In a toy's hand-turned joint, this part keeps a paw in its bearing and gives it a click at every quarter turn. Distances run inward from the bearing's inner end, where 9 mm is free. The paw's journal fills the 12.5 mm long bearing, is 13 mm outside and 9.4 mm inside, narrowing to 9.1 mm at its floor, and ends level with it; two opposite notches in its end are 3 mm wide at the mouth and 2.7 mm deep, with sides that lean in by 3°. The journal's floor, 12.6 mm down, has a hole for a 2.9 x 12 mm screw. A leaf spring of 11.5 N/mm lies alongside from 0.2 to 7.2 mm, and its round nose, of 1.3 mm radius, would rest 7.8 mm from the axis if nothing held it off. The paw needs a little end float but must stay on when its foot, 50 mm away, is pulled sideways with 90 N. 400,000 a year.

A drum of 18 mm runs under the leaf. Its four V notches have 35° ramps, and the nose drops 0.6 mm into them. In a notch the nose is still held off by 0.6 mm, so it presses with 7 N and the paw doesn't rattle. Between notches that rises to 14 N.

PA6 slides well on the spring and is tough enough for thin dogs and a clamped floor. The hub is injection moulded, and parted and gated at the lip, so that no seam crosses the notches.

A 9.3 mm spigot runs down the journal and seats on its floor. It is 12.7 mm long from the drum's face, so the screw can be driven tight while the paw keeps 0.2 mm of float. The drum's face is wider than the journal and bears on the bearing's end, which keeps the paw on. Two dogs, 2.5 mm long, turn the hub with the paw. A 20.4 mm lip at the open end keeps the leaf from creeping off the drum.

The model, in FreeCAD:

```python
"""Pivot hub. Along z from its lip: the notched drum, which keeps the paw on, two dogs, and a spigot that is screwed down inside the paw's journal.

PAW_IN and the sizes that end in _X run outward from the toy's middle. The bearing's inner end is at TUBE_X, which is z = 8.5 here.
"""

import math
import FreeCAD as App
import Part
from FreeCAD import Vector

DRAFT = 0.6
SHUT_OFF = 3  # lean of the dogs' sides, as in the journal's notches
LARGE_CLEAR = 3.2
LARGE_BOSS = 6
SCREW_FLOOR = 2  # under the head of a large screw
PAW_SWING = 90
PAW_IN = 33.4
LIP_X = 12.3
DRUM_X = 13.5
TUBE_X = 20.8
PAW_FLOAT = 0.1
LIP_D = 20.4
DRUM_D = 18
JOURNAL_D = 13
JOURNAL_BORE = 9.4
DOG_WIDE, DOG_LONG = 3, 2.5  # two dogs of the hub in the journal's end
NOTCH_DEPTH, NOTCH_RAMP = 0.6, 35
CLICK_NOSE = 1.3
THRUST_X = TUBE_X - PAW_FLOAT
Z = Vector(0, 0, 1)


def tan(degrees):
    return math.tan(math.radians(degrees))


def polar(radius, degrees):
    return Vector(radius * math.cos(math.radians(degrees)), radius * math.sin(math.radians(degrees)), 0)


def oblong(z, u, v):
    """A rectangle around the z axis that reaches u and v to each side."""
    return Part.makePolygon([Vector(-u, -v, z), Vector(u, -v, z), Vector(u, v, z), Vector(-u, v, z), Vector(-u, -v, z)])


def notch(z, apex, radius, lean):
    """Outline of a notch with a round bottom, its sides moved out by lean."""
    centre = Vector(apex + radius / polar(1, NOTCH_RAMP).x, 0, z)
    start = centre + polar(radius + lean, 180 - NOTCH_RAMP)
    middle = centre + polar(radius + lean, 180)
    finish = centre + polar(radius + lean, 180 + NOTCH_RAMP)
    bottom = Part.Arc(start, middle, finish).toShape()
    sides = Part.makePolygon([finish, finish + polar(3, NOTCH_RAMP - 90), start + polar(3, 90 - NOTCH_RAMP), start])
    return Part.Wire([bottom] + sides.Edges)


def peg(at, way, d, length, angle=DRAFT):
    """A round boss that is d across at its start and narrows along way."""
    if angle:
        return Part.makeCone(d / 2, d / 2 - length * tan(angle), length, at, way)
    return Part.makeCylinder(d / 2, length, at, way)


drum, face, end = DRUM_X - LIP_X, THRUST_X - LIP_X, PAW_IN - LIP_X
lip = peg(Vector(0, 0, 0), Z, LIP_D, drum, 0)

notched = peg(Vector(0, 0, drum), Z, DRUM_D, face - drum)
apex = DRUM_D / 2 - NOTCH_DEPTH + CLICK_NOSE - CLICK_NOSE / polar(1, NOTCH_RAMP).x
lean = (face - drum) * tan(DRAFT)
groove = Part.makeLoft([notch(drum, apex, 0.6, 0), notch(face, apex, 0.6, lean)], True, True)
for angle in range(0, 360, PAW_SWING):
    notched = notched.cut(groove.rotated(Vector(0, 0, 0), Z, angle))
rim = Part.Face(Part.makePolygon([
    Vector(DRUM_D / 2 - 0.4, 0, face),
    Vector(DRUM_D / 2 + 0.1, 0, face - 0.8),
    Vector(DRUM_D / 2 + 0.1, 0, face),
    Vector(DRUM_D / 2 - 0.4, 0, face),
]))
notched = notched.cut(rim.revolve(Vector(0, 0, 0), Z, 360))

spigot = peg(Vector(0, 0, face), Z, JOURNAL_BORE - 0.1, end - face)
spigot = spigot.makeChamfer(0.5, [e for e in spigot.Edges if e.CenterOfMass.z > end - 0.01])

reach = JOURNAL_D / 2 - 0.5
lean = DOG_LONG * tan(SHUT_OFF)
dogs = Part.makeLoft([
    oblong(face, reach, DOG_WIDE / 2 - 0.02),
    oblong(face + DOG_LONG, reach - lean, DOG_WIDE / 2 - 0.02 - lean),
], True, True)

hub = lip.multiFuse([notched, spigot, dogs]).removeSplitter()
hub = hub.cut(peg(Vector(0, 0, 0), Z, DRUM_D - 4.4, face - SCREW_FLOOR))
hub = hub.cut(peg(Vector(0, 0, end - SCREW_FLOOR), -Z, LARGE_BOSS, end - face, -DRAFT))
hub = hub.cut(peg(Vector(0, 0, end), -Z, LARGE_CLEAR, SCREW_FLOOR, 0))

result = hub.removeSplitter()
Part.show(result)
```
